In a finger drive, a stainless lead screw is fixed on a gearmotor's 2 mm shaft. When the finger opens fully, the nut runs against a stop and pushes the screw back toward the motor with about 35 N while it still turns. That push must go into the motor's nose, not into the gearhead's shaft.

The screw's hub is 8 mm across and its rear face stands 0.6 mm from the nose, whose flat face is 10 mm across. The gearhead's shaft floats by 0.2 mm along its axis, and the screw has to stop before it has used that up. The drive turns at 1,010 rpm and gets grease at assembly only. With four such drives in a hand, we need 600 pieces a year.

A plain washer between hub and nose does this. The gap is 0.6 mm and the shaft floats by 0.2, so a thickness of 0.5 leaves the screw 0.1 mm of play. The hub lands on the washer when the shaft has used half its float. That holds at nominal sizes only. The gap depends on the housing, the thrust bearing ahead of the hub, the hub and the nose, and their tolerances together can use up 0.1 mm either way: the screw then binds, or the shaft takes the push. So the gap is measured on each drive, and a washer of 0.4, 0.5 or 0.6 mm is chosen that leaves 0.05 to 0.15 mm of play. The program draws the middle one.

I make it of phosphor bronze, which runs well against a stainless hub with little grease. It is laser cut from 0.5 mm sheet, the other two from 0.4 and 0.6, and deburred on both sides, as a burr would take up the play and score the hub. The rolled faces then serve as bearing faces without further work.

The outside matches the hub at 8 mm, and the bore is 2.2 to clear the 2 mm shaft. That leaves about 46 mm² under 35 N, less than 1 MPa, and the push lasts only as long as the drive takes to find its stop.

CAD program (CadQuery, mm):

```python
"""Hub washer. Takes the backward thrust of homing from the screw's hub to the motor's nose, past the gearhead's shaft."""

import cadquery as cq

HUB_D = 8
HUB_WASHER = (2.2, 0.5)

bore = HUB_WASHER[0]
outside = HUB_D
length = HUB_WASHER[1]

result = cq.Workplane("XY").circle(outside / 2).circle(bore / 2).extrude(length)
```
